To lift a centrifuge rotor out, the user grasps a knob at its centre and presses a button in it with the same hand. Taking heights from the rotor cross's top face, a hub with an M40 × 1.5 male thread stands 10 mm proud and the knob must clamp the cross down against it; the spindle and its pawls reach up to 18 mm within 17.8 mm radius. A 24 mm button travels 4 mm on a 9 mm spring standing at 32 mm, and its plunger, 5 mm thick there, has a 6 mm collar that stops upward at 26 mm. The rotor with its buckets takes 185 N to lift, it spins at 4,200 rpm in a damp chamber that is wiped with ethanol, and 3,000 knobs are made a year.

Stainless 303 turns easily, needs no coating and stands the damp and the wiping.

The outside is made for fingers: a 47 mm neck, 30 mm high, under a rim 62 mm wide. The rim overhangs by 7.5 mm all round, so 185 N rests on the fingers and not on friction.

The lower end is threaded M40 × 1.5 and bears on the cross. Above the thread a 38.4 mm bore clears spindle and pawls. A 6 mm thick partition, from 26 to 32 mm, closes it: the plunger's collar stops against its underside and the spring stands on top. The plunger passes through a 5.1 mm hole.

Over the partition a 24.5 mm bore guides the button with 0.25 mm a side. Four 5 mm holes in the top take a pin spanner for tightening, so the grip needs no flats.

CAD program (build123d, mm):

```python
"""Knob. z = 0 is the cross's mid-height, 22 mm below its top face."""

from math import radians, tan
from build123d import *

Z = Vector(0, 0, 1)
ADD = Mode.ADD
CUT = Mode.SUBTRACT
HUB_TOP = 32
KNOB_R = 31
KNOB_ROOF = 48
KNOB_SEAT = 54
KNOB_TOP = 62
KNOB_HOLES_R = 19
CROSS_H = 44


def outline(points):
    """A face through corners (x, y) or (x, y, radius)."""
    face = Face(Wire.make_polygon([p[:2] for p in points]))
    face = face if face.normal_at().Z > 0 else Face(Wire.make_polygon([p[:2] for p in points[::-1]]))
    for x, y, radius in (p for p in points if len(p) > 2):
        face = face.fillet_2d(radius, [face.vertices().sort_by_distance((x, y, 0))[0]])
    return face


def rods(d, places, along, length, mode=ADD, taper=0):
    """Round posts from the places; a taper narrows them."""
    planes, end = [Plane(Vector(p), z_dir=along) for p in places], d / 2 - length * tan(radians(taper))
    add([Solid.make_cone(d / 2, end, length, p) if taper else Solid.make_cylinder(d / 2, length, p) for p in planes], mode=mode)


def holes(d, places, along, depth, taper=0):
    rods(d, places, along, depth, CUT, taper)


def turned(profile):
    """A body of revolution about z from corners (r, z)."""
    with BuildPart() as body:
        revolve(Plane.XZ * outline(profile), Axis.Z)
    return body.part


def stepped(*steps, bore=0):
    """A round body from steps (diameter, from z, to z)."""
    return turned([(bore / 2, steps[0][1]), *((d / 2, z) for d, *ends in steps for z in ends), (bore / 2, steps[-1][2])])


def groove(r, z0, z1):
    add(stepped((2 * r + 20, z0, z1), bore=2 * r), mode=CUT)


def circle_of(radius, count, z, start=0):
    return [Vector(radius, 0, z).rotate(Axis.Z, start + 360 * k / count) for k in range(count)]


KNOB_NECK = (23.5, CROSS_H / 2 + 5, KNOB_TOP - 5)
KNOB_OUTSIDE = [(26, CROSS_H / 2), (26.5, CROSS_H / 2 + 0.5), (26.5, KNOB_NECK[2]), (KNOB_R - 1, KNOB_NECK[2]), (KNOB_R, KNOB_NECK[2] + 1), (KNOB_R, KNOB_TOP - 1), (KNOB_R - 1, KNOB_TOP)]
BUTTON_D = 24

with BuildPart() as knob:
    add(turned([(0, CROSS_H / 2), *KNOB_OUTSIDE, (0, KNOB_TOP)]))
    groove(*KNOB_NECK)
    holes(38.4, [Z * KNOB_ROOF], -Z, 30)
    holes(40, [Z * (HUB_TOP + 4)], -Z, 30)  # M40 x 1.5
    holes(5.1, [Z * KNOB_ROOF], Z, 20)
    holes(BUTTON_D + 0.5, [Z * KNOB_SEAT], Z, 20)
    holes(5, circle_of(KNOB_HOLES_R, 4, KNOB_TOP), -Z, 5)

result = knob.part
```
